Design the fixed ring round a smooth cylinder that drags gas downward in a vacuum pump. The cylinder turns at 60,000 rpm, clockwise from above. Heights are in mm from the flat foot on which the ring stands.

- Cylinder: 92 outside, from 3 to 37.5; a rotor disc of the same diameter continues to 40.5. Gas turns inward under the cylinder.
- Base pocket: 104 across, up to 15.
- On top, at 43: a vane disc, 100.8 to 106.8 across. It carries a clamped stack, whose lowest ring has a skirt of 107 bore reaching down to 41.5.
- Gas comes down through the vanes. More comes from a second inlet of 21 bore, through a gallery 120 across that surrounds the ring from 16 to 46; it must join above the cylinder.
- Growth, play and a shock can bring the cylinder an estimated 0.43 nearer.
- Up to 100 °C, bare clean metal.
- 1,500 pumps a year, one each.

The gap to the cylinder comes first. Gas leaks back through it, but up to 0.43 mm can be used up, so I set 0.5 mm: the lands are bored to 93 mm.

Eight right-hand grooves with a 64 mm lead drive the gas down. They are 6 mm wide and 3.9 mm deep, which leaves 1.55 mm of wall in the pocket. I turn the ring from 6061-T6 and cut the grooves as an eight-start thread. They run out into a plain 101 mm bore at the top, and the lands are chamfered over 4 mm at both ends, so gas enters and leaves freely.

Eight notches, 16 mm wide and 5 mm deep, cut through the top edge for the second inlet's gas. The stack's skirt covers their upper 1.5 mm, so 8 × 16 × 3.5 = 448 mm² stays open, more than the inlet's 346 mm².

The outside is 103.9 mm to centre in the pocket. A 106.9 mm rim at the top centres the stack's skirt and supports the vane disc between the notches.

The model, in CadQuery:

```python
"""Outer drag stator."""

import cadquery as cq

NEST_PLAY = 0.1
POCKET_D = 104
STARTS, LEAD, GROOVE_W, GAP_OUTSIDE = 8, 64, 6, 0.5  # speed and heat close the gap outside a cylinder by 0.12
BIG_D = 92
CREST = BIG_D + 2 * GAP_OUTSIDE
ROOT = CREST + 2 * 3.9
OUTER_H, OUTER_GROOVED, OUTER_RIM, PLENUM_D, NOTCHES, NOTCH_W, NOTCH_DEPTH = 43, 37.5, 2.5, 101, 8, 16, 5
NEST_D = 107
OUTER_LEAD_IN = 4
CHAMFER = 0.3
# (diameter, z): along the bottom, up the outside, down the bore
OUTER_DRAG = [
    (PLENUM_D, 0),
    (POCKET_D - NEST_PLAY - 2 * CHAMFER, 0),
    (POCKET_D - NEST_PLAY, CHAMFER),
    (POCKET_D - NEST_PLAY, OUTER_H - OUTER_RIM),
    (NEST_D - NEST_PLAY, OUTER_H - OUTER_RIM),
    (NEST_D - NEST_PLAY, OUTER_H),
    (PLENUM_D, OUTER_H),
    (PLENUM_D, OUTER_GROOVED),
    (CREST, OUTER_GROOVED - OUTER_LEAD_IN),
    (CREST, OUTER_LEAD_IN),
]


def drag_groove(crest, root, z0, z1):
    """One start of a drag pass, running out at both ends."""
    mouth = crest - 0.5
    r = (mouth + root) / 4
    start = z0 - GROOVE_W / 2 - 1
    helix = cq.Wire.makeHelix(LEAD, z1 - z0 + GROOVE_W + 2, r, center=cq.Vector(0, 0, start))
    return (
        cq.Workplane("XZ")
        .moveTo(r, start)
        .rect((root - mouth) / 2, GROOVE_W)
        .sweep(cq.Workplane(obj=helix), isFrenet=True)
    )


stator = (
    cq.Workplane("XZ")
    .polyline([(d / 2, z) for d, z in OUTER_DRAG])
    .close()
    .revolve(360, (0, 0, 0), (0, 1, 0))
)

# right hand: drags downward
groove = drag_groove(CREST, ROOT, 0, OUTER_GROOVED)
for k in range(STARTS):
    stator = stator.cut(groove.rotate((0, 0, 0), (0, 0, 1), k * 360 / STARTS), clean=False)

# let the second inlet's gas in
notches = (
    cq.Workplane("XY", origin=(0, 0, OUTER_H))
    .polarArray(POCKET_D / 2, 0, 360, NOTCHES)
    .rect(10, NOTCH_W)
    .extrude(-NOTCH_DEPTH)
)

result = stator.cut(notches)
```
